Floor of a 14 kg benchtop wafer handler; 200 yearly. Millimetres from column axis and plate underside; x forward, y right.
- Between walls y±103.5, rear sheet x-343.8, front limit x140.
- M8 feet: (88,±90), (-212,±90).
- 10 mm rods, 4 deep, M4 from below: (-285,±40), (0,±45); -y rods float 0.6 in y.
- M4 from below: (-290.5,±84), (-72.8,±30), (-285,±19).
- M4 from above, into a block beneath: (-154/-174,92).
- M3 from below: (-262,0/±45/±71.5), (-106,±95), (12,-89).
- 3 mm dowels: (-262,±33), (-72.8,±20).
- M3 from above: (-333/-307,±30.5), (-332,-78/-54/46/70), (132,±70), (-315,-72/-44), (-221,73), (26/118,-78/18), (-167/-125,-18/46), (-138/-129,-81), (-3,-78), (-47,-90), (57,96), (13,84).
- Cable mounts, M3: (-190,90), (-115,74), (-20,68), (90,54), (-225,-85), (-100,-78), (10,-74), (-12,22), (4,-22), (4,6), (90,28).
- M3 into edges at z4: sides x-98/-335; rear y±18.
- Earth M4 (-316,-92); vacuum M5 (45,90).
- Pulleys (-285,0), (-321,0) stand 2 above, the motor shaft's end at (-321,0) only 1; a 6 mm belt slips beneath.
- Open flap's rear edge presses up from below at x137, z2.
- Air outlet, 2000 mm², near (-150,-45).

Two pairs of guide rods start here, so their seats must share one flat piece. I mill it from 6061 plate, with outline, seats and through holes in one set-up.

The thickness is 8 mm. That takes 4 mm rod seats with screws from below, and leaves 2.5 mm on either side of the M3 threads in the edges. One rod of each pair gets a round seat; the other gets a slot with 0.6 mm of travel, so it can settle parallel before it is tightened.

Under the two pulleys I sink a pocket of 64 x 28 mm, 5.5 mm deep. With the 2 mm already there, that makes 7.5 mm under the pulleys, but 6.5 mm under the end of the motor's shaft. A 6 mm belt standing on edge passes there with 0.5 mm to spare. The floor left is 2.5 mm.

A 60 x 42 mm window lets the air out. A step 4 mm wide and 2 mm high under the front edge stops the flap. The plate is anodised black, with the threads left bare so that the earth stud makes contact.

The model, in build123d:

```python
"""Base plate."""

from build123d import *

UP = (0, 0, 1)
DOWN = (0, 0, -1)
FRONT = (1, 0, 0)
SIDES = (1, -1)
CUT = Mode.SUBTRACT
LOW = (Align.CENTER, Align.CENTER, Align.MIN)
M3 = 3
M4 = 4
M5 = 5
CLEAR = {2: 2.4, 2.5: 2.9, 3: 3.4, 4: 4.5, 5: 5.5}  # clearance holes
BLIND = {2.5: 9, 3: 9, 4: 11}
SHEET = 1.2
LEAD_IN = 0.5
DOWEL_D = 3
DOWEL_TIGHT = DOWEL_D - 0.02
WIDTH, WALL = 215, 4
INNER = WIDTH / 2 - WALL
X_BACK = -345
Z_BASE = 25
BASE_T = 8
BASE_FRONT, BASE_BACK = 140, X_BACK + SHEET
BASE_WINDOW = (-182, -122, -66, -24)  # clean air falls through the well and leaves here
X_FACE = 158
X_WELL = -78
LEDGE_SCREWS = [(-106, s * 95) for s in SIDES]
BASE_SCREWS_X = (-98, -335)
BACK_SCREWS_Y = (18, -18)
FEET = [(x, s * 90) for x in (88, -212) for s in SIDES]
FOOT_THREAD = 8
DOCK_X = -164
DOCK_FACE = 98
DOCK_T = 12
DOCK_SCREWS = [(DOCK_X + s * 10, DOCK_FACE - DOCK_T / 2) for s in SIDES]
FLAP_PIVOT = (148.5, 36.5)
FLAP_OUT = X_FACE - FLAP_PIVOT[0]
FLAP_STOP = 4
INLET_AT = (-66, 92)
REAR_PANEL_Y = (INLET_AT[0], 70)
REAR_PANEL_SCREWS = [[(-332, y) for y in row] for row in ((12, -12), (0, -24))]
PANEL_SCREWS = [(132, s * 70) for s in SIDES]
BOARD_RIM = 4
TANK_AT = (-146, 14)
TANK_L = 68
TANK_CAP = 8
TANK_FOOT_SCREW = (-10, 21)
CHECK_SCREW = (-221, 73)
FILTER_AT = (-124, -94)
FILTER_H = 24
FILTER_PORTS = [(10, FILTER_H - 7), (10, FILTER_H + 7)]
MANIFOLD_AT = (-25, FILTER_AT[1] + FILTER_PORTS[0][0])
STAGE_MANIFOLD_AT = (35, 90)
GAUGE_X = -10
TUBE_PILLAR = (12, -89)  # carries the clip of the tube to the port
SUPPLY_FEET = [(-315, y) for y in (-72, -44)]
EARTH_AT = (-316, -92)
DRIVER_AT = (72, -30)
DRIVER_BOARD = (100, 104)
DRIVER_HOLES = [(a * (DRIVER_BOARD[0] / 2 - BOARD_RIM), b * (DRIVER_BOARD[1] / 2 - BOARD_RIM)) for a in SIDES for b in SIDES]
LIFT_X = -285
ROD_D = 10
LIFT_ROD_Y = 40
ROD_SEAT = 4
ROD_SLOT = (0.6, ROD_D + 0.02)  # the left rod of each pair floats so far toward the right one, until its screw is tightened
PEDESTAL_L = 48
PEDESTAL_SPAN = 28
PEDESTAL_SCREWS = [(0, s * (PEDESTAL_L + PEDESTAL_SPAN) / 4) for s in SIDES]
UPRIGHT_X = -262
UPRIGHT_SCREWS_Y = (71.5, 45, 0, -45, -71.5)
UPRIGHT_DOWELS_Y = (33, -33)
POST_X = LIFT_X - 5.5
POST_Y = 84
LIFT_BELT_C = 36
STAND_SCREWS = [(x, s * 30.5) for x in (-12, 14) for s in SIDES]
BELT_POCKET = 5.5
COLUMN_ROD_Y = 45
PILLAR_X = X_WELL + SHEET + 4
PILLAR_SCREWS_Y, PILLAR_DOWELS_Y = (30, -30), (20, -20)


def block(x0, x1, y0, y1, z0, z1, mode=Mode.ADD):
    with Locations(((x0 + x1) / 2, (y0 + y1) / 2, (z0 + z1) / 2)):
        Box(abs(x1 - x0), abs(y1 - y0), abs(z1 - z0), mode=mode)


def pad(x0, x1, y0, y1, z0, z1, r, mode=Mode.ADD, plane=Plane.XY):
    """A block with round corners, in the plane's own coordinates."""
    with BuildSketch(plane.offset(z0)) as outline:
        with Locations(((x0 + x1) / 2, (y0 + y1) / 2)):
            RectangleRounded(abs(x1 - x0), abs(y1 - y0), r)
    extrude(outline.sketch, z1 - z0, dir=plane.z_dir, mode=mode)


def facing(points, way=UP):
    return [Plane(p, z_dir=way).location for p in points]


def level(points, z, x=0, y=0):
    return [(x + p[0], y + p[1], z) for p in points]


def both(points):
    return [(x, s * y) for s in SIDES for x, y in points]


def pins(points, way, d, length, mode=Mode.ADD):
    with Locations(*facing(points, way)):
        Cylinder(d / 2, length, align=LOW, mode=mode)


def drill(points, way, d, depth):
    pins(points, way, d, depth, CUT)


def seat(points, way, d, depth):
    """Bores with a lead-in."""
    drill(points, way, d, depth)
    with Locations(*facing(points, way)):
        Cone(d / 2 + LEAD_IN, d / 2, LEAD_IN, align=LOW, mode=CUT)


def slots(points, travel, d, z0, z1, angle=0):
    with BuildSketch(Plane.XY.offset(z0)) as outline:
        with Locations(*[tuple(p[:2]) for p in points]):
            SlotCenterToCenter(travel, d, rotation=angle)
    extrude(outline.sketch, z1 - z0, mode=CUT)


def rod_seats(rods, way, depth):
    """A bore for the right rod of a pair, and a short slot for the left one."""
    fixed, floating = rods
    seat([fixed], way, ROD_D, depth)
    slots([floating], *ROD_SLOT, floating[2], floating[2] + way[2] * depth, 90)


def about(centre, size):
    return centre[0] - size[0] / 2, centre[0] + size[0] / 2, centre[1] - size[1] / 2, centre[1] + size[1] / 2


LIFT_RODS = [(LIFT_X, s * LIFT_ROD_Y) for s in SIDES]
COLUMN_RODS = [(0, s * COLUMN_ROD_Y) for s in SIDES]
POSTS = [(POST_X, s * POST_Y) for s in SIDES]
UPRIGHT_SCREWS = [(UPRIGHT_X, y) for y in UPRIGHT_SCREWS_Y]
PILLAR_SCREWS = [(PILLAR_X, y) for y in PILLAR_SCREWS_Y]
BASE_DOWELS = [(UPRIGHT_X, y) for y in UPRIGHT_DOWELS_Y] + [(PILLAR_X, y) for y in PILLAR_DOWELS_Y]
REAR_PANEL_FEET = [(x, middle + y) for middle, row in zip(REAR_PANEL_Y, REAR_PANEL_SCREWS) for x, y in row]
TANK_FEET = both([(s * TANK_FOOT_SCREW[1], TANK_L / 2 + TANK_CAP + TANK_FOOT_SCREW[0]) for s in SIDES])
FILTER_FEET, MANIFOLD_FEET = [(x, 13) for x in (-14, -5)], [(s * 22, s * 6) for s in SIDES]
STAGE_OUTLET_AT = (STAGE_MANIFOLD_AT[0] - GAUGE_X, STAGE_MANIFOLD_AT[1])
FLOOR_TIES = {"well signals": (-190, 90), "ledge signals": (-115, 74), "deck signals": (-20, 68), "front signals": (90, 54),
              "well power": (-225, -85), "ledge power": (-100, -78), "deck power": (10, -74), "rise motor": (-12, 22), "slide motor": (4, -22), "spindle": (4, 6), "arm lead": (90, 28)}

with BuildPart() as base:
    block(BASE_BACK, BASE_FRONT, -INNER, INNER, 0, BASE_T)
    block(BASE_FRONT - FLAP_STOP, BASE_FRONT, -INNER, INNER, 0, FLAP_PIVOT[1] - FLAP_OUT - Z_BASE, CUT)  # stop for the open flap
    pad(*BASE_WINDOW, 0, BASE_T, BASE_T, CUT)
    drill(level(FEET, 0), UP, FOOT_THREAD, BASE_T)
    pad(*about((LIFT_X - LIFT_BELT_C / 2, 0), (LIFT_BELT_C + PEDESTAL_SPAN, PEDESTAL_SPAN)), BASE_T - BELT_POCKET, BASE_T, 12, CUT)
    for rods in (LIFT_RODS, COLUMN_RODS):
        rod_seats(level(rods, BASE_T), DOWN, ROD_SEAT)
    drill(level(LIFT_RODS + COLUMN_RODS + POSTS + PILLAR_SCREWS + DOCK_SCREWS, 0) + level(PEDESTAL_SCREWS, 0, LIFT_X), UP, CLEAR[4], BASE_T)
    drill(level(UPRIGHT_SCREWS + LEDGE_SCREWS + [TUBE_PILLAR], 0), UP, CLEAR[3], BASE_T)
    drill(level(BASE_DOWELS, 0), UP, DOWEL_TIGHT, BASE_T)
    drill([(*EARTH_AT, 0)], UP, M4, BASE_T)  # tapped for the earth stud and left bare
    drill([(*STAGE_OUTLET_AT, 0)], UP, M5, BASE_T)
    drill(level(STAND_SCREWS, 0, LIFT_X - LIFT_BELT_C) + level(REAR_PANEL_FEET + PANEL_SCREWS + SUPPLY_FEET + [CHECK_SCREW, *FLOOR_TIES.values()], 0) + level(DRIVER_HOLES, 0, *DRIVER_AT)
          + level(TANK_FEET, 0, *TANK_AT) + level(FILTER_FEET, 0, *FILTER_AT) + level(MANIFOLD_FEET, 0, *MANIFOLD_AT) + level(MANIFOLD_FEET, 0, *STAGE_MANIFOLD_AT), UP, M3, BASE_T)
    for s in SIDES:
        drill([(x, s * INNER, BASE_T / 2) for x in BASE_SCREWS_X], (0, -s, 0), M3, BLIND[3])
    drill([(BASE_BACK, y, BASE_T / 2) for y in BACK_SCREWS_Y], FRONT, M3, BLIND[3])

result = base.part
```
